For work from below, a 600 kg driverless truck is hung from a workshop hoist by two lifting points, without its payload. Design one of them; the yearly need is 300.

- It joins the back face of an upright 15 mm steel plate.
- The truck's centre of mass lies 37 mm behind that face, and the truck must hang level.
- The hoist's shackle has a 25 mm pin.
- Each point carries 2.9 kN. Allow four times that for jerks and uneven slings.
- A moving carriage reaches 695 mm above the floor, and a cover sheet on the same face begins at 830 mm. Stay between them.
- Goods on the forks come within 135 mm of the face.

A plate standing edge-on to the wall takes an upright pull in its own plane, so the lug is laser-cut from 15 mm S355 and welded along its 93 mm edge. No second operation is needed, as the eye is cut too.

The 26 mm eye takes the 25 mm pin and sits 37 mm behind the face, in line with the centre of mass. At 11.8 kN the weld edge sees 11,800 x 37 / 21,600 = 20 MPa in bending. At least 20 mm of steel is left round the eye, so tearing out gives 11,800 / (2 x 20 x 15) = 20 MPa.

The lug spans 725 to 818 mm above the floor, clear of the carriage and the cover sheet. It stands out 70 mm, well short of the goods. Its lower edge slopes back to the wall, and the outer corners are rounded at 30 and 20 mm.

The part in CadQuery (millimetres):

```python
"""Crane lug. The truck hangs level from two of these, for work from below.

x = 0 is the front face of the 15 mm upright plate, so the lug's welded edge is at x = -15; y is the height above the floor.
"""

import cadquery as cq

BULKHEAD_T = 15
CRANE_AT = (-52, 785)
CRANE_T = 15

x, z = CRANE_AT

result = (
    cq.Workplane("XY")
    .polyline([(-BULKHEAD_T, z - 60), (-BULKHEAD_T, z + 33), (x - 33, z + 33), (x - 33, z - 20)])
    .close()
    .extrude(CRANE_T)
    .edges("|Z").edges("<X").edges(">Y").fillet(30)
    .edges("|Z").edges("<X").edges("<Y").fillet(20)
    .faces(">Z").workplane(origin=(x, z, CRANE_T))
    .hole(26)
)
```
